Closing the blind end of a 16 mm air cylinder at 6 bar is this part's job, on a small indoor robot that needs sixteen a year. Measured from the cylinder's end face, it sits in an 18 mm bore from 2.6 to 7.0 mm deep, against a shoulder of 17 mm bore, behind a circlip, and seals with an O-ring 15.5 x 1.5; an air port of 4.2 mm enters with its centre 2.6 mm past the shoulder. The mouth before the seat is 19 mm wide, and the seat's first 0.8 mm is a cone from 18.9 mm that eases the O-ring in. The piston must stop 5.5 mm past the shoulder on a 1 mm rubber ring, 13 outside and 9 inside, glued to this part, while its M4 nut and rod end stand 4.5 mm out behind it, 8.1 across corners.

Pressure pushes the cap onto its circlip with 0.6 × π/4 × 18² = 153 N, which is little for a solid disc, so I turn it from 6061-T6 bar in one simple shape.

The flange is 4.4 mm thick and fills the seat between circlip groove and shoulder. At 17.85 mm across it drops in by hand. Its groove is 15.7 mm at the bottom and 2 mm wide, which squeezes the O-ring by (1.5 − 1.15) / 1.5 = 23 %.

A 13 mm nose, 4.5 mm long, carries the rubber ring. Together they stop the piston at 5.5 mm, clear of the port's far edge at 4.7, and air flows through the 2 mm left round the nose.

The nut goes into a pocket 9 mm wide and 5.5 deep. The rod end then stays 2 mm off the pocket's floor, and 3.4 mm of metal remains behind it. A 0.2 mm chamfer leads the flange in.

The part in CadQuery (millimetres):

```python
"""Rear cap. z = 0 is its outer face, 2.6 mm deep from the cylinder's end face, and +z points into the cylinder."""

import cadquery as cq

SEAT_D = 18  # the cap's seat, a step under the cylinder's 19 mm mouth, so that the O-ring passes the circlip's groove untouched
CAP_FLANGE = 4.4
NOSE_D, NOSE_L = 13, 4.5  # the air passes round the nose
CAP_PLAY = 0.15
FLANGE_BREAK = 0.2
END_GROOVE_D = 15.7
END_RING_W = 2
NUT_ROOM_D, NUT_ROOM_DEPTH = 9, 5.5


def cylinder_end(flange, play):
    """A flange with its O-ring groove, and a nose that points into the cylinder (+z)."""
    groove = (
        cq.Workplane("XY")
        .workplane(offset=(flange - END_RING_W) / 2)
        .circle(SEAT_D / 2)
        .circle(END_GROOVE_D / 2)
        .extrude(END_RING_W)
    )
    return (
        cq.Workplane("XY")
        .circle((SEAT_D - play) / 2)
        .extrude(flange)
        .faces(">Z")
        .edges()
        .chamfer(FLANGE_BREAK)
        .faces(">Z")
        .workplane(origin=(0, 0, flange))
        .circle(NOSE_D / 2)
        .extrude(NOSE_L)
        .cut(groove)
    )


blank = cylinder_end(CAP_FLANGE, CAP_PLAY)
result = (
    blank.faces(">Z")
    .workplane(origin=(0, 0, CAP_FLANGE + NOSE_L))
    .hole(NUT_ROOM_D, NUT_ROOM_DEPTH)
)
```
